- Closes the rear of a free-standing bedside cabinet and keeps its frame from racking when it is dragged with 150 N at a foot.
- Datum: centre of the rear opening, x across, y up.
- The wooden frame has a rebate all round: 328 wide, 455 high and 6.5 deep, with a ledge 12 wide. Its corners are rounded to 3.
- Nothing may stand behind the frame, as the cabinet goes against a wall.
- Goes on last from behind, once the frame is closed.
- Warm red-brown, as it shows inside the cupboard.
- Yearly need: 200.

A glued sheet resists racking far better than loose boards, and plywood doesn't swell across its width. So this is one piece of 6 mm cherry-faced plywood, cut on the panel saw.

It measures 326 × 453, which leaves 1 mm all round. That also lets its square corners clear the rebate's 3 mm radii, so no corner needs rounding. In the 6.5 mm rebate it lies 0.5 below the frame's rear.

Eight screws press it onto the glue: three up each side at a pitch of 180, and one each at the middle of top and bottom. They sit over the middle of the 12 mm ledge, 5 from the panel's edge. The 3.2 mm holes are countersunk, so the heads stay clear of the wall.

CAD program (FreeCAD, mm):

```python
"""Back. Origin: the middle of its outer face."""

import FreeCAD as App
import Part
from FreeCAD import Vector

WIDTH = 400
HEIGHT = 790
POST = 48
HALF = WIDTH / 2 - POST  # half of the opening
CASE_Z = 242  # underside of the case
LEAD = 1  # gap to the rebate, all round
PLY = 6
PLY_TONGUE = 5  # edge thickness of the dust panel, which lies on the frame's upper back rail
TOP_H = 25
BOTTOM_H = 47
UPPER_BACK_H = 55
DUST_Z = HEIGHT - TOP_H + (TOP_H - PLY_TONGUE) / 2
BACK_LAP = 12
BACK_PITCH = 180  # of its screws along the posts
SCREW_D = 3
CLEAR_D = 3.2
SUNK = 0.2
SINK_D = 2 * (SCREW_D + SUNK)

BACK_ZS = CASE_Z + BOTTOM_H - BACK_LAP, DUST_Z - UPPER_BACK_H + BACK_LAP
BACK_X, BACK_H = HALF + BACK_LAP - LEAD, BACK_ZS[1] - BACK_ZS[0] - 2 * LEAD
BACK_SCREWS = [(s * (HALF + BACK_LAP / 2), k * BACK_PITCH) for s in (-1, 1) for k in (-1, 0, 1)] + [(0, s * (BACK_H / 2 + LEAD - BACK_LAP / 2)) for s in (-1, 1)]

back = Part.makeBox(2 * BACK_X, BACK_H, PLY, Vector(-BACK_X, -BACK_H / 2, -PLY))
sink_h = (SINK_D - CLEAR_D) / 2
for x, y in BACK_SCREWS:
    back = back.cut(Part.makeCylinder(CLEAR_D / 2, PLY, Vector(x, y, -PLY)))
    back = back.cut(Part.makeCone(CLEAR_D / 2, SINK_D / 2, sink_h, Vector(x, y, -sink_h)))

result = back
Part.show(result)
```
